- Closes the tip of a sheet-metal arm cover against dust.
- Datum: x from the arm's root, z from its lower edge, y from its centre plane.
- Side sheets: inner faces at y ±123.5. Their outline runs up from (2,180, 0) to (2,180, 200), then slopes to (2,050, 330).
- The sheet at y −123.5 is permanent: it is folded from the top sheet and lifts off with it. From x 2,030 on it is cut off at z 326. The one at +123.5 is taken off for service.
- Top sheet: 1.5 mm steel, outer face at z 330, ending square at x 2,030.
- Inside, a tray ends at x 2,175.
- No load but handling. It leaves the arm together with the top sheet.
- 30 a year.

Three plates would close the tip, but with two more seams to weld and grind. One strip, 247 wide and folded twice by 45°, follows the same outline with no seam at the corners.

It is 1.5 mm DC01, like the top sheet it meets, so both melt evenly when they are stitched together from inside. The strip runs 20 mm along the top before it ends. The seam then lies on flat metal, away from the bend, where two straight edges, each broken by 0.3, meet level.

Only the top and the permanent side are welded. The other edge stays free, so the service side comes off. The permanent side ends at z 326 and the strip's underside lies at 328.5, so the metal alone would leave a slot 2.5 high and about 21 long open to dust beside the top run. A bead of paintable seam sealer fills it. The bead is laid after welding, which would burn it, and before the cover is painted. The inside bend radius is 2. The end wall leaves 3.5 mm to the tray, so the cover can be lifted without catching it.

CAD program (CadQuery, mm):

```python
"""Hood nose."""

import math
import cadquery as cq
from cadquery.selectors import NearestToPointSelector

EDGE_BREAK = 0.3  # chamfer along the strip's whole outline, on both faces, welded edges too
ARM_L = 2180
ARM_W = 250
ARM_H = 330
NOSE = 130
HOOD_T = 1.5
ARM_INSIDE = ARM_W - 2 * HOOD_T
HOOD_BEND = 2
HOOD_SEAM = ARM_L - NOSE - 20  # from here to the fold, seam sealer fills the slot between strip and permanent side

setback = HOOD_T * math.tan(math.radians(22.5))  # the inner corners of the 45 degree folds
outer = [(ARM_L, 0), (ARM_L, ARM_H - NOSE), (ARM_L - NOSE, ARM_H), (HOOD_SEAM, ARM_H)]
inner = [
    (ARM_L - HOOD_T, 0),
    (ARM_L - HOOD_T, ARM_H - NOSE - setback),
    (ARM_L - NOSE - setback, ARM_H - HOOD_T),
    (HOOD_SEAM, ARM_H - HOOD_T),
]


def folds(line):
    """The two fold edges of one face of the sheet."""
    (x1, z1), (x2, z2) = line[1:3]
    return NearestToPointSelector((x1, 0, z1)) + NearestToPointSelector((x2, 0, z2))


nose = (
    cq.Workplane("XZ")
    .polyline(outer + inner[::-1])
    .close()
    .extrude(ARM_INSIDE / 2, both=True)
    .edges(folds(outer))
    .fillet(HOOD_BEND + HOOD_T)
    .edges(folds(inner))
    .fillet(HOOD_BEND)
)

# The outline on both faces; the short edges through the thickness stay square
nose = (
    nose.faces("<Y or >Y or <X or <Z")
    .edges()
    .filter(lambda e: abs(e.Length() - HOOD_T) > 0.01)
    .chamfer(EDGE_BREAK)
)

result = nose
```
